The upper electrode of a plasma etcher is cooled by a 6061 plate, 186 mm in diameter and 14 mm thick, with two water galleries that are open at its rim and have to be shut for good, with no rubber seal between water and vacuum. From the plate's underside the galleries reach from 3 to 11 mm up, both rims of the plate have 0.5 mm chamfers, a showerhead bolts flat against the underside, the electrode's body sits on top at 14 mm, and an exhaust ring with a 190.2 mm bore must pass over the closed plate from below. Inside is water at 3 bar and 10 to 60 °C, outside are vacuum and spent CHF3 or SF6 gas, and we build 20 machines a year.

With rubber ruled out, the closure has to be brazed. A plain ring round the plate shuts both galleries at once. It is turned from 6061 like the plate, so the two grow alike in the furnace and the gap between them holds.

The bore is 186.06 mm, which leaves 0.03 mm all round for the filler to run into. A 0.5 mm chamfer at each end of the bore faces the plate's own chamfer, and the two make a groove that holds the filler wire. Above and below the galleries, 2.5 mm of joint remains (3 - 0.5).

Outside, the ring measures 190 mm, so the exhaust ring passes with 0.1 mm to spare all round. That leaves a wall of 1.97 mm. Water and vacuum together load it with 0.4 MPa. Even as a free hoop it would see only 19 MPa (0.4 x 93 / 1.97). Brazing softens 6061, so the stack is aged afterwards.

At 14 mm high, the ring ends flush with both faces of the plate.

The part in build123d (millimetres):

```python
"""Closing ring. The plate's underside lies at z = 24, its top at z = 38."""

import math
from build123d import *

SHOWER_R = 95
SHOWER_TOP = 24
WATER_PLATE_TOP = 38
CLOSING_R = 93
FILLER_CHAMFER = 0.5


def outline(points, radius=0):
    with BuildSketch() as sketch:
        Polygon(*points, align=None)
        if radius:
            fillet(sketch.vertices(), radius)
    return sketch.sketch


def turned(points, mode=Mode.ADD):
    """Revolves a profile of (r, z) about z."""
    revolve(Plane.XZ * outline(points), Axis.Z, mode=mode)


def ring(r0, r1, z0, z1, mode=Mode.ADD):
    turned(((r0, z0), (r1, z0), (r1, z1), (r0, z1)), mode)


def lead_in(part, size, *rims):
    """Chamfers the round edges that lie at (r, z)."""
    rounds = part.edges().filter_by(GeomType.CIRCLE)
    chamfer([edge for edge in rounds if any(math.dist((edge.radius, edge.arc_center.Z), rim) < 0.01 for rim in rims)], size)


bore = CLOSING_R + 0.03
with BuildPart() as part:
    ring(bore, SHOWER_R, SHOWER_TOP, WATER_PLATE_TOP)
    lead_in(part, FILLER_CHAMFER, (bore, SHOWER_TOP), (bore, WATER_PLATE_TOP))

result = part.part
```
